The folding arms on our perching drone are each built from pairs of thin aluminium plates, held 60 mm apart. We need one spacer that does for all of them. Some plates are 3.04 mm thick and some 2.28 mm, all with 3.4 mm holes, and an M3 x 10 button screw comes in from each side. On the thinner plates the solid land round the hole is only 8.4 mm across. Allow for 1 kN of screw preload at each end; side loads are slight. It lives outdoors in dry weather. Each drone takes 16, so make it for 80 a year.

Eighty a year of a plain round part is bar work. 6.35 mm 6061 stock needs no turning on its outside: face it to 60 mm, tap both ends, and it is done.

That diameter stays inside the 8.4 mm land. After the 0.3 mm edge chamfers the end face is 5.75 mm across, and with the plate's hole taken out 16.9 mm² bears on the plate. 1 kN gives 59 MPa, well under yield.

The thread is M3, 9 mm deep. Through the thicker plate the screw enters by 7 mm and through the thinner one by 7.7, so neither bottoms. The core holes run 1 mm deeper for the tap, which leaves 40 mm of solid bar in the middle. A through bore would give the tap's chips somewhere to go, but it saves only half a gram and means a 2.5 mm hole 60 mm deep, 24 times its diameter.

The part in build123d (millimetres):

```python
"""Red spacer."""

from build123d import *

PITCH = {2.5: 0.45, 3: 0.5, 4: 0.7, 5: 0.8, 6: 1.0, 8: 1.25}
CORE = {2.5: 2.05, 3: 2.5, 4: 3.3, 5: 4.2, 6: 5.0}
LEAD_IN = 0.3
SPACER_D = 6.35
LATTICE_GAP = 60
DOWN = (Align.CENTER, Align.CENTER, Align.MAX)
FLIP = Rot(180, 0, 0)


def outline(points, radius):
    """A polygon with rounded corners."""
    area = sum(a[0] * b[1] - b[0] * a[1] for a, b in zip(points, [*points[1:], points[0]]))
    with BuildSketch() as sketch:
        Polygon(*(points if area > 0 else points[::-1]), align=None)
        if radius:
            fillet(sketch.vertices(), radius)
    return sketch.sketch


def step_line(rows, sense):
    """(radius, z) along a stepped shaft (sense 1) or bore (-1), with a lead-in on each edge that an end of the piece looks onto."""
    points, sizes = [], [sense * row[0] for row in rows]
    for k, (d, low, high) in enumerate(rows):
        r = d / 2
        points += [(r - sense * LEAD_IN, low), (r, low + LEAD_IN)] if all(s < sizes[k] for s in sizes[:k]) else [(r, low)]
        points += [(r, high - LEAD_IN), (r - sense * LEAD_IN, high)] if all(s < sizes[k] for s in sizes[k + 1:]) else [(r, high)]
    return points


def turned_lines(outside, inside):
    """The outer and the inner line of a turned piece, both with z rising."""
    low, high = outside[0][1], outside[-1][2]
    if not inside:
        return step_line(outside, 1), [(0, low), (0, high)]
    bore = step_line(inside, -1)
    if inside[0][1] > low:
        bore = [(0, low), (0, inside[0][1]), (inside[0][0] / 2, inside[0][1]), *bore[2:]]
    if inside[-1][2] < high:
        bore = [*bore[:-2], (inside[-1][0] / 2, inside[-1][2]), (0, inside[-1][2]), (0, high)]
    return step_line(outside, 1), bore


def half_section(outside, inside=()):
    outer, inner = turned_lines(outside, inside)
    return Plane.XZ * outline([*outer, *inner[::-1]], 0)


def holes(points, d, depth=None, face=Location()):
    """Holes into a face; without a depth they go right through."""
    with Locations(*[face * Pos(*point) for point in points]):
        Cylinder(d / 2, depth or 400, align=DOWN if depth else Align.CENTER, mode=Mode.SUBTRACT)


def tapped(points, size, depth, face):
    """Blind tapped holes; the core hole runs two pitches deeper."""
    holes(points, size, depth, face)
    holes(points, CORE[size], depth + 2 * PITCH[size], face)


d = SPACER_D
length = LATTICE_GAP
screw = 3
depth = 9

with BuildPart() as part:
    revolve(half_section([(d, 0, length)]), Axis.Z)
    tapped([(0, 0)], screw, depth, Pos(0, 0, length))
    tapped([(0, 0)], screw, depth, FLIP)

result = part.part
```
